- Shields the cables that cross under the load bed of a tracked carrier, from one side to the other.
- Datum: the bed's underside, 250 mm above the ground, midway between the two ducts that the cables use; y runs across.
- Two rails, 50 mm wide, are centred at y = ±375. Each has M5 threads at x = ±61.
- The cables come down through ducts, 100 mm wide along x, between |y| = 400 and 425. The ducts end 6 mm above the rails' underside.
- Beside each duct stands an upright of the frame, from x = -138 to -52 and outward of |y| = 400. It reaches from above the rails to 50 mm below their underside.
- Nine cables lie side by side over 81 mm; the thickest is 12 mm.
- At least 200 mm must stay free above the ground.
- Stones, brush, mud and wading. The cables must be tied down, and water must run out.
- 200 a year.

Stones will scrape this part, so it is steel, and it comes off with four screws when it is bent or a cable is changed. A channel of 1.5 mm S235, laser cut with four bends, does this without welding.

Inside it is 98 mm wide, for the 81 mm row of cables, and 20 mm deep. The underside then lies 21.5 mm below the rails, at 228 mm, clear of the limit. Stacking the cables would make it narrower but deeper.

It is 850 mm long, so that it reaches right under both ducts. Its flanges rest on the rails and carry the screws, in 6 mm holes that allow for welding error between the rails. Beyond |y| = 395 the flanges and the walls' upper edges are cut away, which clears the uprights and frees the ends below the ducts. The walls pass the uprights with 1.5 mm to spare, so the trough can't be made wider there.

Nine slots of 10 x 4 mm in the floor let water out. Ties through them would loop under the floor, where stones would cut them, so the floor has a bridge for the ties at x = ±26.5 in each of the three rows of slots: a strip 6 mm wide between two slits 24 mm long, pressed up 3.5 mm before the sheet is folded. This leaves 2 mm above the floor for a tie 4.8 mm wide and about 1.3 mm thick, which passes under the bridges and stays inside. At x = 26.5 the bridges rise between the two 12 mm cables, and at x = -26.5 they stay below thin ones; at x = 20 they would stand right under a 12 mm cable and lift it. It is powder coated.

CAD program (CadQuery, mm):

```python
"""Cable trough. Screwed under the rails, it shields the cables from one duct to the other. They are tied to the bridges in its floor, and its slots drain it"""

import cadquery as cq

TRACK_Y = 535
SHELF_Y = 135
DUCT_TUBE = (100, 25, 1.5)
TROUGH_T = 1.5
TROUGH_W = 98
TROUGH_H = 20
TROUGH_SCREW_X = 61
BRIDGE, SLIT_W = (24, 6, 3.5), 1  # a bridge's length, width and rise
BRIDGES = [(x, y) for x in (-26.5, 26.5) for y in (-320, 0, 320)]  # clear of the thick cables
RAIL_W = 50
BED_Y = TRACK_Y - SHELF_Y - RAIL_W
SIDES = (-1, 1)


def bent(points, t):
    """The section of a bent sheet, t thick to the left of the points, with inside radii of t."""
    path = [cq.Vector(*p) for p in points]
    ways = [(b - a).normalized() for a, b in zip(path, path[1:])]
    lefts = [cq.Vector(-w.y, w.x) for w in ways]
    back = [path[0] + lefts[0] * t, *(p + (m + n) * (t / (1 + m.dot(n))) for p, m, n in zip(path[1:], lefts, lefts[1:])), path[-1] + lefts[-1] * t]
    section = cq.Sketch().polygon([*path, *back[::-1], path[0]])
    for p, q, before, after in zip(path[1:], back[1:], ways, ways[1:]):
        outer, inner = (p, q) if before.cross(after).z > 0 else (q, p)
        for corner, radius in ((inner, t), (outer, 2 * t)):
            nearest = cq.selectors.NearestToPointSelector(corner.toTuple())
            section = section.reset().vertices(nearest).fillet(radius)
    return section.reset()


RAIL_Y = BED_Y + RAIL_W / 2

half, brim, end = TROUGH_W / 2, TROUGH_SCREW_X + 10, TRACK_Y - SHELF_Y + DUCT_TUBE[1]
long, wide, rise = BRIDGE

section = bent([(brim, 0), (half, 0), (half, -TROUGH_H), (-half, -TROUGH_H), (-half, 0), (-brim, 0)], TROUGH_T)
part = (
    cq.Workplane("XZ")
    .placeSketch(section)
    .extrude(end, both=True)
    .cut(
        cq.Workplane("XY")
        .pushPoints([(0, k * end) for k in SIDES])
        .box(2 * brim, 2 * (end - RAIL_Y - 20), 6 * TROUGH_T)
    )
    .copyWorkplane(cq.Workplane("XY"))
    .rarray(2 * TROUGH_SCREW_X, 2 * RAIL_Y, 2, 2)
    .circle(6 / 2)
    .cutBlind(-TROUGH_H - TROUGH_T)
    .rarray(40, 320, 3, 3)
    .slot2D(10, 4, 90)
    .cutBlind(-TROUGH_H - TROUGH_T)
    .pushPoints(BRIDGES)
    .rect(wide + 2 * SLIT_W, long)
    .cutBlind(-TROUGH_H - TROUGH_T)
)

# The cable ties pass under these strips, above the floor
foot = long / 2
strip = (
    cq.Workplane("YZ")
    .placeSketch(bent([(-foot - 2, 0), (1 - foot, 0), (8 - foot, rise), (foot - 8, rise), (foot - 1, 0), (foot + 2, 0)], TROUGH_T))
    .extrude(wide / 2, both=True)
)
for x, y in BRIDGES:
    part = part.union(strip.translate((x, y, -TROUGH_H - TROUGH_T)))

result = part
```
